Four 3/2 solenoid valves switch four thin air lines between a pressure supply (+1 bar) and a vacuum supply (-0.5 bar). We need the block they sit on, 300 a year. It also stands as the rear pillar between a tower's floor and lid, 70 mm apart.

Each valve is 10 mm wide and 22 mm long and seals with a flat gasket. Its three ports are in a row, 4.5 mm apart, the line in the middle; its M2 × 8 screws are 8.5 mm each side of the middle and enter 4 mm.

The supplies arrive from below through M5 fittings with 7 mm bodies. Each line leaves opposite its valve by a steel tube of 1 mm outside diameter, glued in. Floor and lid are held by two M2.5 screws each, entering up to 7 mm, and a sheet cover by two M2.5 screws in the rear face. The valves face the tower's side, so the rear face is at right angles to theirs.

All the air ways are straight drillings, so the block can be milled from aluminium bar with no plugs to seal. It is 16 × 22 × 70 mm: the valve's length sets the width, and the tower's height the length.

Two galleries, 4.2 mm wide, rise 46 mm from the bottom, right behind the valves' outer ports. Each port meets its gallery through a 1.5 mm hole only 4.5 mm deep. The middle port runs between the galleries, with 1.65 mm of metal on each side, and comes out opposite the valve. Its last 5 mm narrow to 1.05 mm, which centres the steel tube for gluing.

The valves stand 10.5 mm apart, 0.5 mm more than their width. The thinnest wall is 0.9 mm, between the valve screws' threads and the galleries, so those holes need care. The pillar's M2.5 threads sit in the half away from the valves, clear of the galleries.

The part in FreeCAD (millimetres):

```python
"""Manifold."""

import FreeCAD as App
import Part
from FreeCAD import Vector

TOWER_Z = 118
TOWER_T = 5
TOWER_H = 70
LID_Z = TOWER_Z + TOWER_T + TOWER_H
REAR_SCREW_Z = (151, 180)
AIR_BORE = 1.05
MANIFOLD_X, MANIFOLD_Y, MANIFOLD_T, MANIFOLD_W, GALLERY = -2, 87, 16, 22, 4.5
MANIFOLD_SCREWS = [(10.5, MANIFOLD_Y + y) for y in (-7, 7)]
GALLERIES = [(MANIFOLD_X + GALLERY, MANIFOLD_Y + y) for y in (-GALLERY, GALLERY)]
VALVE_Z, VALVE_SCREW = (136, 146.5, 157, 167.5), 8.5
PITCH = {2: 0.4, 2.5: 0.45}
UP, DOWN = Vector(0, 0, 1), Vector(0, 0, -1)
INWARD, FORWARD = Vector(1, 0, 0), Vector(0, -1, 0)


def about(centre, points):
    return [(centre[0] + x, centre[1] + y) for x, y in points]


def counterbored(radius, bore_radius, bore_depth, depth, point, direction):
    """A stepped hole from a point on a face into the part."""
    hole = Part.makeCylinder(radius, depth, point, direction)
    bore = Part.makeCylinder(bore_radius, bore_depth, point, direction)
    return hole.fuse(bore).removeSplitter()


def tapped(d, depth, point, direction):
    """A blind thread over its pilot hole."""
    return counterbored((d - PITCH[d]) / 2, d / 2, depth, depth + 2 * PITCH[d], point, direction)


low = LID_Z - TOWER_H
manifold = Part.makeBox(MANIFOLD_T, MANIFOLD_W, TOWER_H, Vector(0, -MANIFOLD_W / 2, 0))

holes = []
for x, y in about((-MANIFOLD_X, -MANIFOLD_Y), GALLERIES):
    holes.append(counterbored(4.2 / 2, 5 / 2, 6, VALVE_Z[-1] - low + 1.5, Vector(x, y, 0), UP))

for z in VALVE_Z:
    holes.append(counterbored(AIR_BORE / 2, 1.5 / 2, MANIFOLD_T - 5, MANIFOLD_T + 1, Vector(0, 0, z - low), INWARD))
    for y in (-GALLERY, GALLERY):
        holes.append(Part.makeCylinder(1.5 / 2, GALLERY, Vector(0, y, z - low), INWARD))
    for y in (-VALVE_SCREW, VALVE_SCREW):
        holes.append(tapped(2, 5, Vector(0, y, z - low), INWARD))

ends = about((-MANIFOLD_X, -MANIFOLD_Y), MANIFOLD_SCREWS)
for x, y in ends:
    holes.append(tapped(2.5, 8, Vector(x, y, TOWER_H), DOWN))
    holes.append(tapped(2.5, 8, Vector(x, y, 0), UP))

for z in REAR_SCREW_Z:
    holes.append(tapped(2.5, 6, Vector(ends[0][0], MANIFOLD_W / 2, z - low), FORWARD))

result = manifold.cut(holes).removeSplitter()
Part.show(result)
```
